The wrist body links a robot's last two axes. They cross at the datum: J6 along x, J5 along y, z up.

- J5 reducer output at y = -47: eight M6 on 52, recess 40 mm wide and 2 deep. Round it the fixed housing, 90 mm wide, ends at y = -48, and its screw heads on 102 end at y = -55.
- J6 reducer at x = 44: body 74 mm, 25.5 deep, flange 95, twelve M3 on 84.
- J6 servo at x = -40: pilot 70, four M5 on 90. Its hub joins the reducer inside, and two set screws at x = -23 and -10 must be reached.
- J5 stop: a fixed tongue behind the axis, rubber-faced at z = ±11, x = -62.5 to -46.5, y = -54 to -48. Meet it at 123 degrees each way.
- Conduit holder on top, centred at x = 0, y = -20: two M8, 18 mm apart, on a line halfway between +x and +y.
- Earth screw on top: M4 at x = -30, y = -38.
- Mastering: a groove for a 6 mm pin beside each joint, underneath at x = 0 for J5 and on top at y = 0 for J6. Their mates are the forearm's groove at x = 0, z = -59 and the tool flange's at y = 0, z = 36.

The load asks 50 N m about J5 at rest, 137 at peak. Coolant mist. 60 a year.

One 6061 block of 84 x 101.5 x 104 mm, stop lugs included, holds both axes square to each other, and milling it on five sides needs no tooling. A 70 mm bore runs right through along J6, opened to 74 for the reducer. Both J6 seats come from one set-up, so motor and reducer line up.

A 68 mm room sunk from the far side does two jobs. It stops 9 mm short of the J5 face, and the eight M6 are countersunk through that wall from inside. Their heads reach a radius of 32.7 mm, which just fits the room's 34. The J6 set screws are reached the same way, and four M4 hold a cover over it.

On the J5 face a 1.8 mm spigot centres the body in the reducer. Two lugs, 6.5 mm high, stand beside it with flanks that lie flat on the rubber at 123 degrees. At peak torque the one in contact takes 137 / 0.053 = 2.6 kN.

CAD program (FreeCAD, mm):

```python
"""Wrist body."""

import math
import FreeCAD as App
import Part
from FreeCAD import Vector

LEAD = 0.5  # chamfer into a seat
PITCH = {3: 0.5, 4: 0.7, 5: 0.8, 6: 1, 8: 1.25, 10: 1.5, 12: 1.75, 16: 2}
CLEAR = {3: 3.4, 4: 4.5, 5: 5.5, 6: 6.6, 8: 9, 10: 11, 12: 13.5, 16: 17.5}
ZERO_SLOT = 6.4  # an axis is mastered by lining up two 6 mm pins, one in a groove on each side of its joint
BUFFER_T = 3

WAVE_25 = {
    "out_z": 21,  # output face above the flange's seat
    "out_pcd": 52,
    "out_screws": 8,
    "out_screw": 6,
    "recess": 40,  # pilot in the output
}
WAVE_20 = {
    "pcd": 84,
    "screw": 3,
    "body": 74,
    "depth": 25.5,  # of the body below the flange
}
WAVE_SCREWS = 12
WAVE_SPIGOT = 1.8
BEAM_OPEN = -80
PLATE_T = 12
FLANGE_SERVO = {"pilot": 70, "pcd": 90}
WAVE_SEAT_Y = BEAM_OPEN + PLATE_T
WRIST_NEAR, WRIST_FAR = WAVE_SEAT_Y + WAVE_25["out_z"], 48
WRIST_BACK, WRIST_FRONT, WRIST_HALF, WRIST_CORNER = -40, 44, 52, 4
WRIST_ROOM = 68
WRIST_WALL = 9
WRIST_COVER_SCREWS = (62, 76)
J5_RANGE, J5_OVERRUN = 120, 3  # degrees each way from straight, and on to the stop
J5_TONGUE = (30, 16)
WRIST_LUG_H, WRIST_LUG_REACH, WRIST_LUG_HEEL = 6.5, (45.5, 60), (40, 24)  # two lugs on the wrist body meet the pads
HOLD_SCREWS = 18
WRIST_EARTH = (-30, -38)

X, Y, Z = Vector(1, 0, 0), Vector(0, 1, 0), Vector(0, 0, 1)


def sin(degrees):
    return math.sin(math.radians(degrees))


def cos(degrees):
    return math.cos(math.radians(degrees))


def ring(pcd, count, start=0):
    return [(pcd / 2 * cos(start + 360 * k / count), pcd / 2 * sin(start + 360 * k / count)) for k in range(count)]


def corners(along, across):
    return [(i * along / 2, j * across / 2) for i in (-1, 1) for j in (-1, 1)]


def seat(at, into, d, depth, lead=LEAD):
    """A round seat sunk in a face, with its lead-in."""
    bore = Part.makeCylinder(d / 2, depth, at, into)
    return bore.fuse(Part.makeCone(d / 2 + lead, d / 2, lead, at, into)) if lead else bore


def tapped(at, into, m, depth):
    """A blind thread, with the pilot hole that runs on below it."""
    pilot = math.ceil(round((m - PITCH[m]) * 10, 3)) / 10
    thread = Part.makeCylinder(m / 2, depth, at, into)
    return thread.fuse(Part.makeCylinder(pilot / 2, 3 * PITCH[m], at + into * depth, into))


def countersunk(at, into, m, depth):
    r, sink = CLEAR[m] / 2, 2.24 * m
    return Part.makeCylinder(r, depth, at, into).fuse(Part.makeCone(sink / 2, r, sink / 2 - r, at, into))


def zero_mark(at, into, length):
    """Half a hole along an edge."""
    return Part.makeCylinder(ZERO_SLOT / 2, length, at, into)


def hold_screws(at, turn):
    return [(at[0] - v * sin(turn), at[1] + v * cos(turn)) for v in (-HOLD_SCREWS / 2, HOLD_SCREWS / 2)]


def wrist_block():
    block = Part.makeBox(WRIST_FRONT - WRIST_BACK, WRIST_FAR - WRIST_NEAR, 2 * WRIST_HALF,
                         Vector(WRIST_BACK, WRIST_NEAR, -WRIST_HALF))
    return block.makeFillet(WRIST_CORNER, [e for e in block.Edges if e.BoundBox.YLength > 1])


def wrist_lugs():
    """Each flank lies flat on its buffer at the end of J5's overrun."""
    turn = App.Rotation(Z, -J5_RANGE - J5_OVERRUN)
    flank = [turn.multVec(Vector(-reach, J5_TONGUE[1] / 2 + BUFFER_T, 0)) for reach in WRIST_LUG_REACH]
    lug = [*((p.x, p.y) for p in flank), (WRIST_FRONT, flank[1].y), (WRIST_FRONT, WRIST_LUG_HEEL[1]), WRIST_LUG_HEEL]
    lugs = []
    for side in (-1, 1):
        points = [Vector(x, WRIST_NEAR, side * z) for x, z in lug]
        lugs.append(Part.Face(Part.makePolygon(points + points[:1])).extrude(Y * -WRIST_LUG_H))
    return lugs


END_AT, END_TURN = (0, -20), 135  # of the conduit's end holder

spigot = Part.makeCylinder((WAVE_25["recess"] - 0.04) / 2, WAVE_SPIGOT, Vector(0, WRIST_NEAR, 0), -Y)
wrist = wrist_block().multiFuse([*wrist_lugs(), spigot]).removeSplitter()

wrist = wrist.cut(seat(Vector(0, WRIST_FAR, 0), -Y, WRIST_ROOM, WRIST_FAR - WRIST_NEAR - WRIST_WALL, 0))
wrist = wrist.cut(seat(Vector(WRIST_FRONT, 0, 0), -X, WAVE_20["body"], WAVE_20["depth"] + 1.5))
wrist = wrist.cut(seat(Vector(WRIST_BACK, 0, 0), X, FLANGE_SERVO["pilot"], WRIST_FRONT - WRIST_BACK))

holes = []
# bend
holes += [countersunk(Vector(x, WRIST_NEAR + WRIST_WALL, z), -Y, WAVE_25["out_screw"], WRIST_WALL)
          for x, z in ring(WAVE_25["out_pcd"], WAVE_25["out_screws"])]
# reducer
holes += [tapped(Vector(WRIST_FRONT, y, z), -X, WAVE_20["screw"], 9.5) for y, z in ring(WAVE_20["pcd"], WAVE_SCREWS, 15)]
# servo
holes += [tapped(Vector(WRIST_BACK, y, z), X, 5, 11) for y, z in ring(FLANGE_SERVO["pcd"], 4, 45)]
# cover
holes += [tapped(Vector(x, WRIST_FAR, z), -Y, 4, 9) for x, z in corners(*WRIST_COVER_SCREWS)]
# earth
holes.append(tapped(Vector(*WRIST_EARTH, WRIST_HALF), -Z, 4, 10.5))
# holder
holes += [tapped(Vector(x, y, WRIST_HALF), -Z, 8, 12.5) for x, y in hold_screws(END_AT, END_TURN)]
# J5 mark
holes.append(zero_mark(Vector(0, WRIST_NEAR, -WRIST_HALF - 1), Y, 10))
# J6 mark
holes.append(zero_mark(Vector(WRIST_FRONT, 0, WRIST_HALF + 1), -X, 10))

result = wrist.cut(holes).removeSplitter()
Part.show(result)
```
